A tracked hospital robot needs a body between its tracks to carry drives, battery and electronics. Datum: middle of the underside, x left, y rear, z up.

- Outer side faces at x ±132; lid seat at z 120; end walls, welded in later, at y ±210.
- Drive cartridges at z 50: 54 mm pilot, four M5 on a 68 mm circle; left at y 150, right at y −150.
- Idler axles at z 50, 14 mm spigot: left at y −150, right at y 150, sliding 3 mm outward and 26 mm inward.
- Track guides, each side: M5 at y ±15, z 15 and 39.
- Lid: M4 at x ±116, y ±60 and ±180.
- Floor, M4: (0, ±102.5) and (−64, ±65). Circuit board, M3: x 48 and 102, y 0 and ±94.
- Loaded robot 42.5 kg; each drive peaks at 15 N m.
- Electronics go in from above. Wet floors, disinfectant.
- 10 a year.

Floor, both walls and the lid's seat can be one folded sheet, so no seam lies along the wet underside. I use 3 mm aluminium 5052-H32, laser-cut with every hole in the flat, then folded four times to an inner radius of 3 mm and powder coated after the end walls are welded in.

The walls turn inward at the top as lips 24 mm wide. They stiffen the open edge, carry the lid's fixings and leave a mouth of 216 mm.

Each drive's hole is 54.4 mm, just over its pilot. At peak torque each of its four screws takes 15/0.034/4 = 110 N, which 3 mm of sheet bears easily. The idler's slot is 14.3 mm wide with 29 mm between its end centres, for the whole travel.

The other fixings are self-clinching nuts, studs and standoffs, so the sheet needs only plain round holes and no thread is cut in it. The hole patterns of the two walls are the same, turned half round.

The part in FreeCAD (millimetres):

```python
"""Hull."""

import math
import FreeCAD as App
import Part
from FreeCAD import Vector

WHEELBASE = 300
AXLE_Z = 95
HULL_W, HULL_L, HULL_H, HULL_Z = 264, 420, 120, 45
SHEET = 3  # bent to an inner radius of one thickness
THIN = 2  # sheet of the strap that holds the battery to the floor
LIP = 24  # inward flange under the lid
LIP_HOLE = 16  # lid screws from the hull's outer face
LID_SCREW_PITCH = 120
WALL_X = HULL_W / 2
CLEAR = {2.5: 2.9, 3: 3.4, 4: 4.5, 5: 5.5, 6: 6.6, 8: 9}  # clearance holes
CLINCH = {4: (5.4, 7.9, 2), 5: (6.4, 8.7, 2), 6: (8.7, 11, 4)}  # self-clinching nuts: shank, body, height
STANDOFF = {3: 4.2, 4: 7.1}  # self-clinching standoffs: shank
GUIDE_SCREWS = (30, 24)
GUIDE_SCREW_DROP = 23
HOUSING_PILOT = 54
HOUSING_PCD = 68
AXLE_SPIGOT_D = 14
TAKE_UP, SLACKEN = 3, 26  # travel of the idler in its slot, outward and inward; from 24 inward the track can be pushed on over the wheels' flanges
BATTERY_L = 180
STUD_OFF = 10
STRAP_SPAN = BATTERY_L + 1 + 2 * THIN
BOARD_X = 82
BOARD_HOLES = [(x, y) for x in (-94, 0, 94) for y in (-20, 34)]
ROUTER_X = -64
ROUTER_EARS = 130


def corners(pitch):
    """The four points of a rectangular pattern."""
    return [(i * pitch[0] / 2, j * pitch[1] / 2) for i in (-1, 1) for j in (-1, 1)]


def bolt_circle(pcd, count=4, start=45):
    return [(pcd / 2 * math.cos(math.radians(start + k * 360 / count)), pcd / 2 * math.sin(math.radians(start + k * 360 / count))) for k in range(count)]


def rounded_box(width, length, height, z, radius):
    """Box centred in x and y, with its four edges along y rounded."""
    box = Part.makeBox(width, length, height, Vector(-width / 2, -length / 2, z))
    return box.makeFillet(radius, [e for e in box.Edges if e.BoundBox.YLength > length - 1])


LID_SIDE_SCREWS = [(side * (WALL_X - LIP_HOLE), (k - 1.5) * LID_SCREW_PITCH) for side in (-1, 1) for k in range(4)]
STRAP_STUDS = [(0, side * (STRAP_SPAN / 2 + STUD_OFF)) for side in (-1, 1)]
ROUTER_STUDS = [(ROUTER_X, side * ROUTER_EARS / 2) for side in (-1, 1)]
BOARD_STANDOFFS = [(BOARD_X - y, x) for x, y in BOARD_HOLES]
GUIDE_HOLES = [(x, y - GUIDE_SCREW_DROP) for x, y in corners(GUIDE_SCREWS)]


def wall_holes(side):
    """Cut-outs of one wall about the axles' height: drive at one end, idler at the other."""
    outward = Vector(side, 0, 0)
    depth = 3 * SHEET

    def point(u, v):
        return Vector(side * (WALL_X - 2 * SHEET), side * u, AXLE_Z - HULL_Z + v)

    circles = [(WHEELBASE / 2, 0, HOUSING_PILOT / 2 + 0.2)]
    circles += [(WHEELBASE / 2 + u, v, CLEAR[5] / 2) for u, v in bolt_circle(HOUSING_PCD)]
    circles += [(u, v, CLINCH[5][0] / 2) for u, v in GUIDE_HOLES]
    holes = [Part.makeCylinder(r, depth, point(u, v), outward) for u, v, r in circles]

    u1, u2 = -WHEELBASE / 2 - TAKE_UP, -WHEELBASE / 2 + SLACKEN
    r = (AXLE_SPIGOT_D + 0.3) / 2
    slot = Part.Wire([
        Part.LineSegment(point(u1, -r), point(u2, -r)).toShape(),
        Part.Arc(point(u2, -r), point(u2 + r, 0), point(u2, r)).toShape(),
        Part.LineSegment(point(u2, r), point(u1, r)).toShape(),
        Part.Arc(point(u1, r), point(u1 - r, 0), point(u1, -r)).toShape(),
    ])
    holes.append(Part.Face(slot).extrude(outward * depth))
    return holes


def sheet_holes(points, diameter, z):
    """Holes down through the sheet whose upper face is at z."""
    return [Part.makeCylinder(diameter / 2, SHEET + 2, Vector(u, v, z - SHEET - 1)) for u, v in points]


hull = rounded_box(HULL_W, HULL_L, HULL_H, 0, 2 * SHEET)
hull = hull.cut(rounded_box(HULL_W - 2 * SHEET, HULL_L + 2, HULL_H - 2 * SHEET, SHEET, SHEET))
opening = HULL_W - 2 * LIP
hull = hull.cut(Part.makeBox(opening, HULL_L + 2, HULL_H, Vector(-opening / 2, -HULL_L / 2 - 1, HULL_H / 2)))

cut_outs = wall_holes(1) + wall_holes(-1)
cut_outs += sheet_holes(LID_SIDE_SCREWS, STANDOFF[4], HULL_H)
cut_outs += sheet_holes(STRAP_STUDS + ROUTER_STUDS, 4, SHEET)  # M4 self-clinching studs
cut_outs += sheet_holes(BOARD_STANDOFFS, STANDOFF[3], SHEET)

result = hull.cut(cut_outs).removeSplitter()
Part.show(result)
```
